- Foot plate of a floor-to-ceiling grab pole that is wedged in place by a screw jack.
- Datum: the plate's axis and underside.
- Above: a pole, 38.1 mm outside and 34.1 mm inside, stands on the plate. A post of 33.7 mm outside diameter rises from its centre into the pole.
- Below: a rubber ring, 186 mm outside, 154 mm inside and 3 mm thick, carries the plate.
- Load: 2,500 N of jack thrust (4,100 N if overtightened) plus 1,334 N of user weight, down through the pole; 90 N m of torque about the axis.
- Two 6 mm wood screws may be added on damp floors, inside the ring.
- Room: 210 mm across; top at most 9 mm above the underside. Feet and walking frames pass over the edge.
- Dry or mopped indoor floors.
- 30,000 a year.

The plate spans from the pole to a ring at 85 mm mean radius, so bending sets its thickness. As a ring plate loaded at its hole, it sees 3,834 N x 0.40 x 6 / 6² = 256 MPa at 6 mm. S355 steel carries that; an overtightened jack brings 362 MPa, just enough to yield the hole's edge.

It is pierced and blanked from sheet in one stroke, which suits 30,000 a year. The 6.5 mm screw holes are just larger than the thickness, as piercing wants. They sit 72 mm from the axis, so their edges stay inside the rubber's 154 mm bore.

The diameter is 188 mm, just covering the ring. The centre hole is 33.9 mm, leaving 0.2 mm for the post, which is welded in.

A bevel, 8 mm wide at 30°, is milled round the top edge. It leaves an upright edge of only 1.4 mm, above the 3 mm of rubber, to catch a toe or a wheel.

CAD program (CadQuery, mm):

```python
"""Base."""

import math
import cadquery as cq

INNER_D = 33.7  # everything that goes inside a pole tube
BASE_D = 188
BASE_T = 6
RIM_W = 8
RIM_SLOPE = 30
ANCHOR_D = 6.5  # for optional wood screws in the floor
FLOOR_HOLE_R = 72
WELD_PLAY = 0.2  # in a hole that takes a welded piece

rim_drop = RIM_W * math.tan(math.radians(RIM_SLOPE))

base = (
    cq.Workplane("XZ")
    .polyline(
        [
            (0, 0),
            (BASE_D / 2, 0),
            (BASE_D / 2, BASE_T - rim_drop),
            (BASE_D / 2 - RIM_W, BASE_T),
            (0, BASE_T),
        ]
    )
    .close()
    .revolve(360, (0, 0), (0, 1))
    .faces(">Z")
    .workplane(origin=(0, 0, BASE_T))
    .hole(INNER_D + WELD_PLAY)
    .polarArray(FLOOR_HOLE_R, 0, 360, 2)
    .hole(ANCHOR_D)
)

result = base
```
